To correct a pipette's volume, a technician turns this sleeve in the frame and so shifts both lower plunger stops by up to 0.75 mm either way, in steps of 3 µL at 80.1 mm² of piston area. Heights count from the lower end of the frame's M14 × 0.75 thread, 12.8 mm long and reached through an M15 thread with 14.19 mm crests: a 12.6 mm smooth bore follows, a 2.5 mm blade enters sideways at 20.4 mm, and the cylinder ends 0.75 mm below. Inside, a washer 7.7 mm across and 1.5 mm thick must stop with its top at 19.5 mm, pushed up with 11.9 N by a spring 7.5 mm across and 15 mm long on a 3 mm plug, M10 × 0.75, while a 5.4 mm rod head reaches the washer from above and a 6.35 mm screw comes down to 22.2 mm; the thumb loads the plug with up to 31 N, a 10 × 1.5 mm O-ring steadies the setting, and 50,000 are needed yearly.

One threaded sleeve holds washer, spring and plug, so a single turn moves both stops together. I mould it in acetal, which turns smoothly in the frame and forms fine threads.

The 14 mm outer thread just passes the 14.19 mm crests below it. Twenty notches round the top divide its 0.75 mm pitch into 0.0375 mm, and 0.0375 × 80.1 = 3 µL. They are 4 mm long because the 2.5 mm blade must find them over 1.5 mm of total travel.

A groove 10 mm across squeezes the O-ring by about 0.2 mm against the frame's bore, which keeps the setting. Each thumb stroke pushes the sleeve down on the same thread flank, so play in the thread doesn't shift the stops.

Inside, a lip with a 6 mm opening holds the washer by 0.85 mm all round and lets the 5.4 mm rod head through. Above the lip the bore widens to 7.75 mm to clear the screw.

The part in CadQuery (millimetres):

```python
"""Calibration sleeve. Carries both lower stops. A friction ring in its neck keeps the setting, and the thumb seats it on the same flank at every stroke."""

import cadquery as cq

THREAD = 6.35
PITCH = 0.635
OVERRUN = 0.2
STROKE = 20 * PITCH + 0.06
OVER = OVERRUN * PITCH
CAGE_THREAD = 14
PLUG_THREAD = 10
PLATFORM = 55
GLAND_H = 2.1
NUT_L = 8
NUT_LEAD = 2.5
SCREW_TAIL = 2
NUT_Z = PLATFORM + NUT_LEAD - NUT_L
SCREW_Z = NUT_Z - SCREW_TAIL - OVER
HEAD_D = 5.4
HEAD_H = 1.5
ROD_Z = SCREW_Z - HEAD_H
FIRST_STOP = ROD_Z - STROKE
WASHER_T, WASHER_R, PLUG_T = 1.5, 3.85, 3
BLOW_SPRING = (0.8, 7.5, 6, 21, 15)
BLOW_SPRING_Z = FIRST_STOP - WASHER_T - BLOW_SPRING[4]
CAGE_Z = BLOW_SPRING_Z - PLUG_T
PORT_Z = 34
NOTCHES = 20
NOTCH_L = 4
CAGE_THREAD_L = 12
CAGE_RING = 16
NECK_R = 6.1
CAGE_L = PORT_Z + NOTCH_L / 2 - CAGE_Z
JOURNAL_R = 5


def spin(points):
    """Revolves a profile of (radius, height) about Z."""
    return cq.Workplane("XZ").polyline(points).close().revolve(360, (0, 0, 0), (0, 1, 0))


lip, low, high = FIRST_STOP - CAGE_Z, CAGE_RING - GLAND_H / 2, CAGE_RING + GLAND_H / 2
sleeve = spin([(PLUG_THREAD / 2, 0), (CAGE_THREAD / 2, 0), (CAGE_THREAD / 2, CAGE_THREAD_L), (NECK_R, CAGE_THREAD_L), (NECK_R, low), (JOURNAL_R, low),
               (JOURNAL_R, high), (NECK_R, high), (NECK_R - 0.05, CAGE_L), (THREAD / 2 + 0.7, CAGE_L), (HEAD_D / 2 + 0.3, lip),
               (WASHER_R + 0.15, lip), (WASHER_R + 0.3, PLUG_T), (PLUG_THREAD / 2, PLUG_T)])
notches = (
    cq.Workplane("XY", origin=(0, 0, CAGE_L))
    .polarArray(NECK_R, 0, 360, NOTCHES)
    .rect(1.8, 0.9)
    .extrude(NOTCH_L, both=True)
)

result = sleeve.cut(notches)
```
